A robot arm's wrist motor has a 5 mm shaft, 24 mm long, with a 0.5 mm flat over its last 15 mm. On it belongs the pinion for a straight bevel wheel of 34 teeth, module 1.5, pressure angle 25 degrees and 8 mm face, at a right angle and a ratio of 2.83:1. The shafts' axes cross 18.5 mm beyond the motor shaft's end, and a guard for the leads passes 11 mm from the shaft's axis. The motor gives up to 0.35 N m at 113 rpm and warms its shaft. Ten pinions a year; they must come off again for service.

34 / 2.83 gives 12 teeth, 18 mm across the pitch circle and 20.8 over the tips, which passes the guard by 0.6 mm. At the middle of the face the radius is 7.7 mm, so the teeth carry 0.35 / 0.0077 = 45 N. That is little enough for a printed gear. I choose ASA, because the part sits on a warm shaft.

It is printed nose down. The cone then widens upward, and the teeth need no support.

Behind the teeth is a 17 mm hub. An M3 set screw presses on the shaft's flat, and runs in a steel nut, because a thread in plastic would strip. The nut slides into a slot from the back and has 2.5 mm of hub outside it. The bore is D-shaped, so the flat carries torque as well as the screw. At its back it opens to 6.1 mm round, clear of the part of the shaft that has no flat.

The part in FreeCAD (millimetres):

```python
"""Wrist bevel pinion. On the motor's D shaft, with a set screw in a nut."""

import math
import FreeCAD as App
import Part
from FreeCAD import Vector

LEAD_IN = 0.5
PLAY = 0.15  # each side of a printed register
CLEAR = {2: 2.4, 3: 3.6, 4: 4.5, 5: 5.5}
NUT = {2: (4, 1.6), 3: (5.5, 2.4), 4: (7, 3.2), 5: (8, 2.5)}  # across flats, height; M5 is the thin nut
FLAT = 0.5
M17_SHAFT = (5, 24, 15)
WRIST_MOTOR_Z = -17
WRIST_BEVEL_TEETH, PRESSURE_ANGLE, BACKLASH, HEEL = (12, 34), 25, 0.3, -1.55
WRIST_MODULE = 1.5
WRIST_FACE = 8
WRIST_APEX = 25.5
WRIST_PINION, WRIST_PINION_NUT = (17, 34.5, 31), 3.6
ORIGIN, X, Y, Z = Vector(0, 0, 0), Vector(1, 0, 0), Vector(0, 1, 0), Vector(0, 0, 1)


def both(half, middle=0):
    return middle - half, middle + half


def block(x, y, z):
    return Part.makeBox(x[1] - x[0], y[1] - y[0], z[1] - z[0], Vector(x[0], y[0], z[0]))


def revolved(profile):
    """A solid round z from (diameter, z) corners."""
    points = [Vector(d / 2, 0, z) for d, z in profile]
    return Part.Face(Part.makePolygon(points + points[:1])).revolve(ORIGIN, Z, 360)


def tooth_gap(module, teeth, plane, size=1):
    """The space between two involute teeth, on a plane whose origin is the pitch point and whose x points outward."""
    r, alpha = module * teeth / 2, math.radians(PRESSURE_ANGLE)
    base, root, top = r * math.cos(alpha), r - 1.25 * module, r + 1.5 * module
    low = max(base + 0.02, root + 0.1 * module)

    def point(radius, hand):
        slope = math.acos(base / max(radius, low))
        a = (math.pi * module + BACKLASH) / (4 * r) + math.tan(slope) - slope - math.tan(alpha) + alpha
        return plane.multVec(Vector(radius * math.cos(a) - r, hand * radius * math.sin(a), 0)) * size

    def flank(start, end, hand):
        curve = Part.BSplineCurve()
        curve.interpolate([point(start + (end - start) * k / 5, hand) for k in range(6)])
        return curve.toShape()

    edges = Part.makePolygon([point(low, 1), point(root, 1), point(root, -1), point(low, -1)]).Edges
    edges += [flank(low, top, -1), Part.LineSegment(point(top, -1), point(top, 1)).toShape(), flank(top, low, 1)]
    return Part.Wire(edges)


def bevel_point(module, teeth, mate, height):
    """Diameter and z of the back cone, that high above the pitch circle."""
    cone = math.atan2(teeth, mate)
    return module * teeth + 2 * height * math.cos(cone), height * math.sin(cone) - module * mate / 2


def bevel_gear(module, teeth, mate, face):
    """A straight bevel pinion under its apex at the origin, with a flat nose and a tooth on x."""
    r, h = module * teeth / 2, module * mate / 2
    cone = math.atan2(r, h)
    toe = 1 - face / math.hypot(r, h)
    tip, heel = (bevel_point(module, teeth, mate, height * module) for height in (1, HEEL))
    gear = revolved([(0, heel[1]), heel, tip, (-tip[0] * toe * h / tip[1], -toe * h), (0, -toe * h)])
    back_cone = App.Placement(Vector(r, 0, -h), App.Rotation(Y, -math.degrees(cone)))
    gap = Part.makeLoft([tooth_gap(module, teeth / math.cos(cone), back_cone, size) for size in (1.04, toe - 0.06)], True, True)
    for k in range(teeth):
        gear = gear.cut(gap.rotated(ORIGIN, Z, (k + 0.5) * 360 / teeth))
    return gear


(hub_d, back, screw), (across, thick), shaft_d = WRIST_PINION, NUT[3], M17_SHAFT[0]
heel_d, heel_z = bevel_point(WRIST_MODULE, *WRIST_BEVEL_TEETH, HEEL * WRIST_MODULE)

hole = Part.makeCylinder(shaft_d / 2 + 0.05, back, Vector(0, 0, -back))
hole = hole.cut(block((shaft_d / 2 - FLAT + 0.05, shaft_d), both(shaft_d), (-back - 1, 1)))

pinion = bevel_gear(WRIST_MODULE, *WRIST_BEVEL_TEETH, WRIST_FACE)
hub = revolved([(0, -back), (hub_d, -back), (hub_d, heel_z - (hub_d - heel_d) / 2), (heel_d, heel_z), (0, heel_z)])
pinion = pinion.fuse(hub).removeSplitter()
pinion = pinion.cut(hole)

lead_in_top = WRIST_MOTOR_Z + M17_SHAFT[1] - M17_SHAFT[2] - WRIST_APEX + LEAD_IN
pinion = pinion.cut(Part.makeCylinder(shaft_d / 2 + 0.05 + LEAD_IN, lead_in_top + back, Vector(0, 0, -back)))
pinion = pinion.cut(Part.makeCylinder(CLEAR[3] / 2, hub_d, Vector(0, 0, -screw), X))
pinion = pinion.cut(block((WRIST_PINION_NUT - PLAY, WRIST_PINION_NUT + thick), both(across / math.sqrt(3) + PLAY), (-back, across / 2 + PLAY - screw)))

result = pinion.removeSplitter()
Part.show(result)
```
